Inside a robot's plastic screen housing, a stiffener must carry pushes on the housing's hand grip into the neck. With the screen's centre as datum, the neck ends in a flange 158 mm wide and 100 mm high, centred 30 mm above it, with M5 threads on a 75 mm square and a cable opening in the middle. The housing offers eight bosses for 3.5 mm tapping screws: at x ±129, y 138 and -108; at x ±55, y 156 and -136. Vent slots in its back, within x ±44 and from y -107 to -83, must stay open. People push with 100 N at x -150, y 12, 20° off square to the screen. Hand grip and reader trough fill the housing beyond x ±110 between y -88 and 112. The robot's output is 800 a year, each with one of these.

The push goes into two arms of the plate, 47 N each, and acts 52 mm outside their narrow roots. Without help from the housing that is 2.4 N m on 25 mm of 2.5 mm sheet, or 94 MPa. The 26 mm strip between the lower window and the plate's edge bears more on the way to the flange: 47 N on a lever of 61 mm bends it with 2.9 N m, or 106 MPa, and 75 mm off its middle twists it with 3.5 N m, or 69 MPa in shear. Together that counts as 160 MPa. 5052-H32 typically yields at 193 MPa, but only about 160 MPa is guaranteed, so the strip has nothing to spare. The sheet should be 3 mm thick, and the housing's bosses 0.5 mm shorter to suit: that brings the strip down to 112 MPa. Steel would be stiffer, but this part sits at the top of a tall robot, where weight counts against stability.

The outline follows the bosses. Four arms reach out to the corner bosses, and between them the plate draws in to x ±88 to pass grip and trough. All eight bosses are clamped, so the load spreads over the housing and doesn't tear at one screw.

The middle has four 5.5 mm holes for the neck's bolts and a 50 x 32 mm opening for the cables. Two more windows, above and below the flange, save weight, and the lower one leaves the vents open. The strips beside them carry the push, so the windows must not grow wider. A flat piece like this is laser-cut in one operation and needs no bending or finish.

The part in CadQuery (millimetres):

```python
"""Head plate. x and y count from the screen's centre, y up; z = 0 is the face on the neck's flange, and z points toward the screen."""

import cadquery as cq

SIDES = (-1, 1)
CLEAR = {3: 3.4, 4: 4.5, 5: 5.5, 6: 6.6}  # clearance holes, ISO 273 medium
NECK_V = 30
HEAD_MOUNT = 75
HEAD_SCREWS = [(s * x, y) for s in SIDES for x, y in ((129, 138), (129, -108), (55, -136), (55, 156))]
PLATE_T = 2.5
HEAD_BOLTS = [(i * HEAD_MOUNT / 2, NECK_V + j * HEAD_MOUNT / 2) for i in SIDES for j in SIDES]


def both_sides(half):
    """The corners of a symmetric outline, from those of its right half."""
    return [*half, *[(-x, y) for x, y in reversed(half)]]


def oblong(u0, u1, v0, v1, radius):
    """A block as thick as the plate, with rounded corners."""
    return (
        cq.Workplane("XY")
        .center((u0 + u1) / 2, (v0 + v1) / 2)
        .rect(u1 - u0, v1 - v0)
        .extrude(PLATE_T)
        .edges("|Z")
        .fillet(radius)
    )


def centred(width, length, radius, at=(0, 0)):
    return oblong(at[0] - width / 2, at[0] + width / 2, at[1] - length / 2, at[1] + length / 2, radius)


outline = both_sides([(66, -143), (96, -120), (138, -117), (138, -99), (88, -93), (88, 120), (138, 126), (138, 145), (66, 164)])

plate = cq.Workplane("XY").polyline(outline).close().extrude(PLATE_T)
# the waist and the lower shoulders
plate = plate.edges("|Z").filter(lambda e: round(abs(e.Center().x)) in (88, 96)).fillet(10)
# the outer corners
plate = plate.edges("|Z").filter(lambda e: round(abs(e.Center().x)) in (66, 138)).fillet(6)

plate = (
    plate.cut(centred(50, 32, 13, (0, NECK_V)))
    .cut(oblong(-62, 62, -112, -35, 12))
    .cut(oblong(-62, 62, 95, 138, 12))
)

plate = plate.faces(">Z").workplane(origin=(0, 0, 0)).pushPoints(HEAD_SCREWS).hole(CLEAR[4])
plate = plate.faces(">Z").workplane(origin=(0, 0, 0)).pushPoints(HEAD_BOLTS).hole(CLEAR[5])

result = plate
```
